A robot arm has to pick up a standing paper cup, hold it while milk is poured, and set it down again, with no moving gripper. Design the piece that touches the cup.

The cup is 93 high and 60 across at its base. It widens to 84.4 just under a rolled rim, which is 90 across and 3.4 high. Full, it weighs 0.31 kg. Let the cup's axis and the underside of its rim be the datum.

The arm's holder ends 55 from the cup's axis. It has a slot 12.4 wide, 14.2 high and 24.3 deep, whose roof is level with the datum to within 0.1. Two M3 screws come up from below, 6 and 17 inside the slot's mouth. The arm can approach from the side and lift. Coffee and milk will run over it. Make 200 a year.

The rim does the holding. An open ring, 84.4 mm in bore at its top, stands under 2.8 mm of rim round more than half of the cup; 1.9 mm of that lies over its flat top, outside the bore's rounded edge. The bore tapers with the cup, so the cup settles without tilting.

The ring is 14 mm high and open at the front. At its narrowest the mouth is about 75 mm: wide enough to pass round the lower half of the cup, too narrow for the cup to slip out once it hangs by its rim. The tips are rounded to 5 mm above and below so that they don't catch the paper as the ring rises. Their upright inner edges meet the cup first from the side. Sharp, at about 65°, they could still catch it, so they are rounded to 1 mm. This rounding follows the tips into the bore's upper and lower edges and runs all round them.

A tang 12 mm wide runs back to 79 mm from the axis and fills the slot. It has two M3 threads, 7 deep, from below, and 5.5 mm fillets where it meets the ring.

It is milled in one piece from 6061 plate: the ring is finished closed, so that it stays round, then opened, and its inner edges are rounded last. At 200 a year that needs no tooling. Anodising protects it from coffee, milk and neutral cleaner. Alkaline cleaner, which is common for milk and coffee equipment, eats the anodising away, so the band is washed with neutral detergent only.

The model, in CadQuery:

```python
"""Cup band."""

import math
import cadquery as cq

CONE_END = 75
CUP_RIM, CUP_BASE, CUP_HIGH, CUP_BEAD, CUP_WALL, CUP_AT = 90, 60, 93, 3.4, 0.6, 130  # trade 10 oz cup for 90 mm lids, measured over its rolled rim
CUP_BAND_HIGH, CUP_BAND_WALL, CUP_BAND_OPEN, CUP_BAND_ROUND, TANG_WIDE, TANG_DEEP, TANG_ROOT, TANG_SCREWS = 14, 3, 65, 5, 12, 24, 5.5, (6, 17)
CUP_BAND_EDGE = 1  # radius of the inner edges, so that the tips don't catch the cup from the side
CORE = {3: 2.5, 4: 3.3, 5: 4.2, 6: 5, 8: 6.8, 12: 10.2, 16: 14}  # tap drills
PITCH = {3: 0.5, 4: 0.7, 5: 0.8, 6: 1, 8: 1.25, 12: 1.75, 16: 2}


def polar(radius, angle):
    return radius * math.cos(math.radians(angle)), radius * math.sin(math.radians(angle))


def tapped(at, size, tap_depth):
    """The cutter for a tapped hole that goes up from the point."""
    r, wide, depth = CORE[size] / 2, size / 2, tap_depth + 2 * PITCH[size]
    profile = [(0, -0.01), (wide, -0.01), (wide, tap_depth), (r, tap_depth), (r, depth), (0, depth + 0.6 * r)]
    return cq.Workplane("XZ", origin=at).polyline(profile).close().revolve(360, (0, 0), (0, 1))


BAND_BORE = CUP_RIM / 2 - CUP_BEAD + CUP_WALL  # the cup's radius under its rolled rim, which stands 2.8 over the band's bore
CUP_TAPER = (BAND_BORE - CUP_BASE / 2) / (CUP_HIGH - CUP_BEAD)
TANG_END, CUP_BAND_TIP = CUP_AT - CONE_END + TANG_DEEP, polar(BAND_BORE, CUP_BAND_OPEN)[0]


def is_tang_root(edge):
    c = edge.Center()
    return abs(math.hypot(c.x, c.y) - BAND_BORE - CUP_BAND_WALL) < 0.01 and c.x < 0


tang = (
    cq.Workplane("XY")
    .box(TANG_END, TANG_WIDE, CUP_BAND_HIGH)
    .edges("|Z").fillet(1)
    .translate((-TANG_END / 2, 0, -CUP_BAND_HIGH / 2))
)
bore = cq.Solid.makeCone(
    BAND_BORE - CUP_TAPER * CUP_BAND_HIGH, BAND_BORE, CUP_BAND_HIGH, pnt=cq.Vector(0, 0, -CUP_BAND_HIGH)
)
side = (
    cq.Workplane("XY")
    .box(2 * TANG_END, 2 * CUP_RIM, CUP_BAND_HIGH)
    .edges("|Y").fillet(CUP_BAND_ROUND)
    .translate((CUP_BAND_TIP - TANG_END, 0, -CUP_BAND_HIGH / 2))
)

band = (
    cq.Workplane("XY")
    .circle(BAND_BORE + CUP_BAND_WALL)
    .extrude(-CUP_BAND_HIGH)
    .union(tang)
    .edges("|Z").filter(is_tang_root).fillet(TANG_ROOT)
    .cut(bore)
    .intersect(side)
    .faces("%CONE").edges().fillet(CUP_BAND_EDGE)  # the bore's edges, which run on round both tips
)
for z in TANG_SCREWS:
    band = band.cut(tapped((TANG_DEEP - z - TANG_END, 0, -CUP_BAND_HIGH), 3, 7))

result = band
```
